The nut turns a screw's rotation into the push and pull of an actuator's rod. Take its rear face as zero.

The steel screw is Acme 3/4-5 and turns at 150 rpm in grease. The rod has a 13 mm long M28×1 male thread and a 24 mm bore, and must seat with its end 28 mm from zero. At full extension a 23 mm stop washer on the screw's tip, inside the rod, must land on the nut at that same level. Retracted, the rear face lands on a rubber ring, 33 mm outside and 21 mm inside.

A plastic guide stops the nut from turning. It has a hexagonal pocket, 35.1 mm across flats at its tight end and 20 mm deep, then a 3 mm floor with a 32.3 mm hole. It must stay on the nut. Loads are 2,250 N moving, 11,350 N at rest, and 7.5 N m.

Sliding on steel under load points to bronze, here CuSn12. Hexagon bar, 35 mm across flats, already has the shape that the guide needs, so only the front is turned down.

The acme thread is 28 mm long. Less its chamfered mouths it has 4.8 full turns and 638 mm² of flank, so 2,250 N makes 3.5 MPa.

The hexagon is 20 mm long. A 32 mm nose follows and passes through the guide's floor. A groove 23 mm from the rear takes a standard 32 mm shaft circlip, which traps the guide against the hexagon.

At 28 mm the bore steps up to M28×1, 13 mm deep. That step seats the rod and, further in, meets the stop washer. The nose keeps 2 mm of wall outside the thread: 11,350 / 188 mm² = 60 MPa in a pull.

A tool cannot finish a thread right up to a step, and on unfinished turns the rod would jam short of its seat. So the thread ends in a run-out groove at the step, 28.5 mm across and 2.5 mm wide. That leaves 10.5 mm of thread and 1.75 mm of wall: 11,350 / 166 mm² = 68 MPa, about half of what makes CuSn12 yield.

The model, in build123d:

```python
"""Drive nut."""

import math
from build123d import *

NOSE_H = 30
ROD_THREAD = 28
ROD_RUNOUT_D, ROD_RUNOUT_W = ROD_THREAD + 0.5, 2.5  # lets the threading tool out, so that the rod reaches its seat
ACME_D, LEAD, ACME_ANGLE, ACME_FLAT, ACME_CLEAR = 19.05, 5.08, 29, 1.85, 0.25  # Acme 3/4-5
ACME_DEPTH = LEAD / 2 + ACME_CLEAR
BUFFER_L = 8
NUT_AF, NUT_HEX_L, NUT_ACME_L, NUT_L, NUT_NOSE_D, NUT_MOUTH_D, NUT_MOUTH_L = 35, 20, 28, 41, 32, 20, 1.7
CLIP_GROOVE_D = 30.3
CLIP_GROOVE_W = 1.6
GUIDE_L = 23
Z_HOUSING = 68.5
Z_NUT = Z_HOUSING + NOSE_H + BUFFER_L
Z_THREAD = Z_NUT + 0.5


def slope(degrees):
    return math.tan(math.radians(degrees))


def section(*points):
    """A face through (radius, z) points, to be revolved about z."""
    with BuildSketch(Plane.XZ) as sketch:
        Polygon(*points, align=None)
    return sketch.sketch


def discs(d, places=((0, 0),), z=0):
    """Circles on the level z, for bosses and holes."""
    with BuildSketch(Plane.XY.offset(z)) as sketch:
        with Locations(*places):
            Circle(d / 2)
    return sketch.sketch


def acme_groove(floor, way, start, length):
    """The turns of an acme groove whose floor lies at that radius; way 1 opens it outward, -1 inward."""
    rise = ACME_DEPTH + 0.3
    mouth = ACME_FLAT / 2 + rise * slope(ACME_ANGLE / 2)
    shape = section((floor, -ACME_FLAT / 2), (floor + way * rise, -mouth), (floor + way * rise, mouth), (floor, ACME_FLAT / 2))
    with BuildPart() as turn:
        with BuildLine() as path:
            Helix(LEAD, LEAD, floor)
        sweep(shape, path.line, is_frenet=True)
    return [Pos(0, 0, start + LEAD * i) * turn.part for i in range(-1, int(length / LEAD) + 2)]


floor, nose, clip, mouth = ACME_D / 2 + ACME_CLEAR, NUT_NOSE_D / 2, CLIP_GROOVE_D / 2, NUT_MOUTH_D / 2
with BuildPart() as nut:
    with BuildSketch():
        RegularPolygon(NUT_AF / 2, 6, major_radius=False)
    extrude(amount=NUT_HEX_L)
    revolve(section((0, NUT_HEX_L), (nose, NUT_HEX_L), (nose, GUIDE_L), (clip, GUIDE_L), (clip, GUIDE_L + CLIP_GROOVE_W), (nose, GUIDE_L + CLIP_GROOVE_W),
                    (nose, NUT_L - 0.5), (nose - 0.5, NUT_L), (0, NUT_L)), Axis.Z)
    revolve(section((0, 0), (mouth, 0), (floor - ACME_DEPTH, NUT_MOUTH_L), (floor - ACME_DEPTH, NUT_ACME_L - NUT_MOUTH_L),
                     (mouth, NUT_ACME_L), (0, NUT_ACME_L)), Axis.Z, mode=Mode.SUBTRACT)
    extrude(discs(ROD_THREAD, z=NUT_ACME_L), NUT_L, mode=Mode.SUBTRACT)
    extrude(discs(ROD_RUNOUT_D, z=NUT_ACME_L), ROD_RUNOUT_W, mode=Mode.SUBTRACT)
    add(acme_groove(floor, -1, Z_THREAD - Z_NUT - LEAD / 2, NUT_ACME_L), mode=Mode.SUBTRACT)

result = nut.part
```
